- Closes one side of an ink cartridge and stops the bag inside from bulging out.
- In mm: x from the nozzle face, y from the contact wall, z from mid-width.
- Frame, of PBT with 30% glass: a rebate 1.2 deep from the rim at z 9.6. Its wall lies 1.1 inside a 78 × 60 body with a 13.5 × 20 snout, and steps in to y 2.4 at the snout's front corner, up to x 3.9. The wall's corners are rounded: 12.9 at the body's three, 3.1 at the snout's root and 2.2 at its end.
- Six pockets in that wall's foot, each 4.2 wide and reaching 3 below the rim: at x 7.5 on both sides of the snout, and at x 32 and 72 on both long sides of the body.
- The full bag reaches z 9.25 and pushes out with 2.5 N. Nothing may stand above the rim.
- Air must get in behind the cover as the bag empties.
- Handled daily, with ink about. 500,000 a year.

Only 0.35 mm is left between the bag and the rim, so the cover is 0.35 mm DC01 steel, painted against rust. It is blanked and pressed to a shallow pan.

The skirt is 1.2 mm deep and fills the rebate's depth, with a 0.15 mm gap to the wall. The edge rolls over at 0.95 mm outside radius, so no cut edge shows or catches a finger.

Six tabs, 4 mm wide, hang from the skirt and reach 2.8 mm below the face. Barbs widen each to 4.6 mm, so they bite 0.2 mm into each side of a 4.2 mm pocket; the 3.6 mm tip leads them in. The cover presses on without glue or screws.

Nothing seals the skirt or tabs, and that is how the air gets in.

The model, in CadQuery:

```python
"""Upper cover."""

from math import radians, tan
import cadquery as cq

LENGTH, DEPTH, WIDTH, CORNER_R = 91.5, 60, 19.2, 14
SNOUT_L = 13.5
SNOUT_D = 20
SNOUT_R = 2
TIP_R = 1.2
HALF = WIDTH / 2
RIM = 1.1
COVER_T, COVER_GAP, COVER_R, COVER_BEND = 0.35, 0.15, 2.2, 0.6
COVER_STEP, STEP_ANGLE, STEP_R = (3.9, 2.4), 75, (0.35, 1.35)  # the rim steps in at the snout's front corner: where, how steeply, and its two radii
SKIRT_H, TAB_W, TAB_H = 1.2, 4, 2.8
BARB_W = 4.6
BARB_L = 1
BARB_TIP = 3.6
TAB_X = (7.5, 32, 72)
TABS = [*[(x, RIM, -90) for x in TAB_X], *[(x, (DEPTH if x > SNOUT_L else SNOUT_D) - RIM, 90) for x in TAB_X]]


def rounded(corners, z, height):
    """A block from z up, its outline through corners (x, y, radius)."""
    block = cq.Workplane("XY", origin=(0, 0, z)).polyline([c[:2] for c in corners]).close().extrude(height)
    for x, y, r in corners:
        block = block.edges("|Z").edges(cq.selectors.NearestToPointSelector((x, y, z + height / 2))).fillet(r)
    return block


def body_corners(inset, least=0.6):
    """The cartridge's outline, set in by inset."""
    return [(inset, inset, least), (LENGTH - inset, inset, CORNER_R - inset), (LENGTH - inset, DEPTH - inset, CORNER_R - inset),
            (SNOUT_L + inset, DEPTH - inset, CORNER_R - inset), (SNOUT_L + inset, SNOUT_D - inset, SNOUT_R + inset),
            (inset, SNOUT_D - inset, max(TIP_R - inset, least))]


def cover_corners(inset):
    """The outline inside the rim, with its step."""
    more, angle = inset - RIM, radians(STEP_ANGLE)
    x, y, radius = COVER_STEP[0] + more * tan(angle / 2), COVER_STEP[1] + more, COVER_R - more
    return [(inset, y, radius), (x, y, STEP_R[0] + more), (x + (y - inset) / tan(angle), inset, STEP_R[1] - more), *body_corners(inset, radius)[1:]]


def cover_form(skin=0, height=2 * TAB_H):
    """The room under the cover, or with skin its outer side, down to a height under the show face."""
    form = rounded(cover_corners(RIM + COVER_GAP + COVER_T - skin), HALF - height, height - COVER_T + skin)
    return form.faces(">Z").edges().fillet(COVER_BEND + skin)


edge = [(BARB_TIP / 2, -TAB_H), (BARB_W / 2, BARB_L - TAB_H), (TAB_W / 2, BARB_L - TAB_H), (TAB_W / 2, -SKIRT_H)]
tab = (
    cq.Workplane("YZ", origin=(-COVER_GAP, 0, 0))
    .polyline([*edge, *[(-y, z) for y, z in edge[::-1]]])
    .close()
    .extrude(-COVER_T)
)

cover = cover_form(COVER_T, SKIRT_H).cut(cover_form())
for x, y, angle in TABS:
    cover = cover.union(tab.rotate((0, 0, 0), (0, 0, 1), angle).translate((x, y, HALF)))

result = cover
```
